In a camera head's joint, cables run through a motor shaft that spins at 1,000 rpm, while they turn with the slow output. The tube wanted here shields them and carries the output's encoder ring at its far end. Measure z along the axis from the start of its seat in the output piece: a 20 mm bore from z 0 to 11, into which it is pressed. The hollow shaft has a 20 mm bore, with an 18 mm bush at z −114 to −106. The encoder ring, bore 17 mm, needs a shoulder at z −115, reaches to z −128 and is held by an M5 set screw at z −124. In half of the joints a 14 mm rubber-sleeved plug enters that end by 6 mm; in the others the cables come out there and bend. Side by side the cables take 11 mm. The output must draw out with its tube once the ring is off. 80 are used a year.

Drawing out one way means that the diameters may only grow toward the seat. They do: 16.97 mm for the encoder ring, 17.94 mm through the bush, and 20.04 mm at the seat, a 0.04 mm press fit. The step between the first two is the ring's shoulder.

It is turned and drilled from stainless 303 bar, 139 mm long, with the far end held by the tailstock. The 13 mm bore passes the 11 mm of cable and leaves a 2.5 mm wall. Outside, 1 mm of air separates the tube from the spinning shaft, and the bush keeps it there.

A 14 mm socket, 8 mm deep, receives the plug. The wall is only 1.5 mm there, right under the set screw, so that screw must be tightened lightly. A 0.5 mm chamfer at the end leads the seat into its bore.

Square edges at both ends of the 13 mm bore and at the socket's mouth could chafe the cables where they come out and bend, so these three edges are rounded by 0.4 mm. The step from bore to socket is 0.5 mm high, so it has no room for much more.

CAD program (CadQuery, mm):

```python
"""Cable tube. Its seat starts at z = 24 here, which is z = 0 in the brief."""

import cadquery as cq

LEAD_IN = 0.5
SLIP = 0.03  # what a pilot or a sliding seat is under its bore
GRIP = 0.04  # what a press seat is over its bore
ENCODER_END = -96
TUBE_D, TUBE_BORE, TUBE_SEAT, TUBE_SEAT_Z = 18, 13, 20, (24, 35)
TUBE_TAIL = 17
TUBE_END = -104
TUBE_SOCKET = (14, 8)
TUBE_ROUND = 0.4  # on the edges that cables bend over; the socket's step is only 0.5 high
OUTPUT_RING_Z = ENCODER_END + 1
ENCODER_RING_T = 4


def turned(profile):
    """A body of revolution about z through (diameter, z)."""
    return (
        cq.Workplane("XZ")
        .polyline([(d / 2, z) for d, z in profile])
        .close()
        .revolve(360, (0, 0, 0), (0, 1, 0))
    )


(low, high), (socket, depth), seat, c = TUBE_SEAT_Z, TUBE_SOCKET, TUBE_SEAT + GRIP, LEAD_IN
tail, body, shoulder = TUBE_TAIL - SLIP, TUBE_D - 2 * SLIP, OUTPUT_RING_Z + ENCODER_RING_T
tube = turned([
    (TUBE_BORE, TUBE_END + depth),
    (socket, TUBE_END + depth),
    (socket, TUBE_END),
    (tail - 2 * c, TUBE_END),
    (tail, TUBE_END + c),
    (tail, shoulder),
    (body, shoulder),
    (body, low - 2),
    (seat, low),
    (seat, high - c),
    (seat - 2 * c, high),
    (TUBE_BORE, high),
])

# both ends of the bore, then the mouth of the socket
tube = tube.edges(cq.selectors.RadiusNthSelector(0)).fillet(TUBE_ROUND)
tube = tube.faces("<Z").edges(cq.selectors.RadiusNthSelector(0)).fillet(TUBE_ROUND)

result = tube
```
